This part is the moving half of a robot arm's shoulder and swings 180° between two cheeks whose inner faces lie 40 mm either side of the datum, the middle of the joint's axis; on the arm's side the cheeks reach 74 mm from that axis, and a fixed block lies 64 mm from it. Toward the drive it carries a 110 × 140 × 16 mm ball bearing from +40 mm and a reducer's cup, 102 mm across, whose 64 mm boss seats at +21 mm with eight M10 screws on a 50 mm circle; away from it, a 40 × 62 × 12 mm bearing from −40 mm and, on the end face, a 6 × 3 mm encoder magnet. The upper arm, a 100 × 90 × 3 mm box tube with 8 mm corners and 100 mm upright, begins 92 mm from the axis, with holes for M6 at 22 and 48 mm, 20 mm off centre, above and below; torque peaks at 840 N m, and six are needed a year.

Bearings, reducer and arm must stay true to one another, so all their seats are on one block of 6061, milled in two main set-ups, one for each journal.

The drum is 120 mm across and 78 mm wide. It clears the fixed block by 4 mm and each cheek by 1 mm. The journals are 0.02 mm under the bearings' bores and slide in by hand, for a retaining compound. The cup's 105 mm pocket leaves just 2.5 mm of wall inside the large bearing, too thin for a press fit.

Toward the arm, a plug 60 mm long enters the tube. It is 93.6 mm high in a 94 mm opening, which leaves a film for epoxy, and 72 mm wide to miss the round corners. The tube stops on a 6 mm collar, and half-round reliefs at the plug's root let it seat square.

At those reliefs the plug sees only 840,000 / 78,000 = 11 MPa. A pocket through its middle saves weight.

The model, in FreeCAD:

```python
"""Shoulder hub."""

import math
import FreeCAD as App
import Part
from FreeCAD import Vector

PITCH = {3: 0.5, 4: 0.7, 5: 0.8, 6: 1.0, 8: 1.25, 10: 1.5, 12: 1.5, 16: 1.5, 22: 1.5}  # M12 and up: glands and panel parts
TAP_DRILL = {3: 2.5, 4: 3.3, 5: 4.2, 6: 5.0, 8: 6.8, 10: 8.5, 12: 10.5, 16: 14.5, 22: 20.5}
FIRM = 0.02
EDGE = 0.5  # lead-in on turned edges and on seats
UPPER_TUBE = (100, 90)
LINK_WALL = 3
LINK_CORNER = 8
SHOULDER_NECK = 92
PLUG_L, PLUG_PLAY, PLUG_COLLAR, PLUG_RELIEF, PLUG_BOLTS, PLUG_SPREAD, PLUG_THREAD = 60, 0.4, 6, 6.5, (22, 48), 20, 15  # inside the tubes
GEAR40 = dict(t=17, cup=102, length=53, boss=64, boss_pcd=50, boss_bolt=10, boss_n=8)
FAR_BEARING = (40, 62, 12)
MAGNET = (6, 3)
JOURNAL_END = 1.5


def fork_sizes(**given):
    """A fork joint: z along its axis from the middle of the hub, toward the drive. The hub's x points along the upper arm."""
    j = dict(given)
    j["seat"] = j["gap"] + j["bearing"][2] + 1 + j["gear"]["t"]  # where the circular spline lies against the web
    return j


SHOULDER = fork_sizes(gear=GEAR40, gap=40, bearing=(110, 140, 16), drum=120)
UP = Vector(0, 0, 1)
DOWN = Vector(0, 0, -1)
NORTH = Vector(0, 1, 0)
SOUTH = Vector(0, -1, 0)


def circle_of(d, n):
    angles = [2 * math.pi * k / n for k in range(n)]
    return [(d / 2 * math.cos(a), d / 2 * math.sin(a)) for a in angles]


def on_z(z, spots):
    return [Vector(x, y, z) for x, y in spots]


def on_y(y, spots):
    return [Vector(x, y, z) for x, z in spots]


def contour(steps):
    """Half section of a turned piece through (diameter, z)."""
    points = [Vector(d / 2, 0, z) for d, z in steps]
    return Part.Face(Part.makePolygon(points + points[:1]))


def turn(steps):
    return contour(steps).revolve(Vector(0, 0, 0), UP, 360)


def bore(spots, face, steps):
    """Stepped holes into a face that looks toward 'face', as (diameter, depth) from the mouth down."""
    section = [(0, 0)] + [(d, -z) for d, z in steps]
    if steps[-1][0]:
        section.append((0, -steps[-1][1]))
    tool = turn(section)
    rotation = App.Rotation(UP, face)
    return [tool.transformed(App.Placement(p, rotation).toMatrix()) for p in spots]


def drill(spots, face, d, depth):
    return bore(spots, face, [(d, 0), (d, depth)])


def tap(spots, face, m, depth):
    core, end = TAP_DRILL[m], depth + 2 * PITCH[m]
    return bore(spots, face, [(m, 0), (m, depth), (core, depth), (core, end), (0, end + core * 0.18)])


def block(x0, x1, y0, y1, z0, z1):
    return Part.makeBox(x1 - x0, y1 - y0, z1 - z0, Vector(x0, y0, z0))


def plug_bolts(start):
    return [(start + x, s * PLUG_SPREAD) for x in PLUG_BOLTS for s in (1, -1)]


def hub_core(j):
    """Journals, the room for the flexspline and its seat, and the pocket of the encoder's magnet."""
    g, gap = j["gear"], j["gap"]
    near, width, far, far_width = j["bearing"][0] - FIRM, j["bearing"][2], FAR_BEARING[0] - FIRM, FAR_BEARING[2]
    top, end, floor = gap + width, -gap - far_width - JOURNAL_END, j["seat"] - g["length"]
    core = turn([
        (0, end), (far - 2 * EDGE, end), (far, end + EDGE), (far, -gap), (far + 7, -gap), (far + 7, floor - 4),
        (near + 7, floor - 4), (near + 7, gap), (near, gap), (near, top - EDGE), (near - 2 * EDGE, top), (0, top),
    ])
    cuts = bore([Vector(0, 0, top)], UP, [(g["cup"] + 3, 0), (g["cup"] + 3, top - floor - 1.5), (g["boss"], top - floor - 1.5), (g["boss"], top - floor)])
    cuts += tap(on_z(floor, circle_of(g["boss_pcd"], g["boss_n"])), UP, g["boss_bolt"], 2 * g["boss_bolt"] + 3)
    cuts += drill([Vector(0, 0, end)], DOWN, MAGNET[0] + 0.1, MAGNET[1] / 2)
    return core, cuts


def plug(start, tube):
    """The end of a hub or yoke that goes into a link's tube, along +x, and the collar that the tube stops on."""
    depth, width = tube[0] / 2 - LINK_WALL - PLUG_PLAY / 2, tube[1] / 2 - LINK_CORNER - 1
    end = start + PLUG_L
    outline = [
        (start - 1, -depth), (end - 1.5, -depth), (end, -depth + 1.5),
        (end, depth - 1.5), (end - 1.5, depth), (start - 1, depth),
    ]
    points = on_z(-width, outline)
    tongue = Part.Face(Part.makePolygon(points + points[:1])).extrude(Vector(0, 0, 2 * width))
    reliefs = [
        Part.makeCylinder(PLUG_RELIEF, 2 * width, Vector(start + PLUG_RELIEF, s * depth, -width))
        for s in (1, -1)
    ]
    window = block(start + 14, end - 8, -depth + 20, depth - 20, -width - 1, width + 1)
    corners = [e for e in window.Edges if e.BoundBox.ZLength > width]
    window = window.makeFillet(8, corners)
    tongue = tongue.cut(reliefs + [window])

    collar = block(start - PLUG_COLLAR, start, -tube[0] / 2, tube[0] / 2, -tube[1] / 2, tube[1] / 2)
    cuts = []
    for s, face in ((1, NORTH), (-1, SOUTH)):
        cuts += tap(on_y(s * depth, plug_bolts(start)), face, 6, PLUG_THREAD)
    return [tongue, collar], cuts


def link_hub(j, neck):
    """The drum between the cheeks, with the neck that carries the upper arm."""
    r, half, height = j["drum"] / 2, UPPER_TUBE[0] / 2, j["gap"] - 1
    fillet = 12
    # The fillets touch both the drum and the sides of the neck
    y = half + fillet
    x = math.sqrt((r + fillet) ** 2 - y**2)
    centre = Vector(x, y, 0)
    to_drum = centre * (-1 / (r + fillet))
    middle = (to_drum + SOUTH).normalize()
    on_drum = centre + to_drum * fillet
    on_arc = centre + middle * fillet

    def place(px, py):
        return Vector(px, py, -height)

    a, b, c = place(on_drum.x, on_drum.y), place(on_arc.x, on_arc.y), place(x, half)
    d, e = place(neck, half), place(neck, -half)
    f, g, h = place(x, -half), place(on_arc.x, -on_arc.y), place(on_drum.x, -on_drum.y)
    side = Part.Wire([
        Part.Arc(a, b, c).toShape(),
        Part.LineSegment(c, d).toShape(),
        Part.LineSegment(d, e).toShape(),
        Part.LineSegment(e, f).toShape(),
        Part.Arc(f, g, h).toShape(),
        Part.Arc(h, place(-r, 0), a).toShape(),
    ])
    drum = Part.Face(side).extrude(Vector(0, 0, 2 * height))

    plug_parts, plug_cuts = plug(neck, UPPER_TUBE)
    core, core_cuts = hub_core(j)
    hub = drum.multiFuse(plug_parts + [core]).removeSplitter()
    return hub.cut(plug_cuts + core_cuts).removeSplitter()


result = link_hub(SHOULDER, SHOULDER_NECK)
Part.show(result)
```
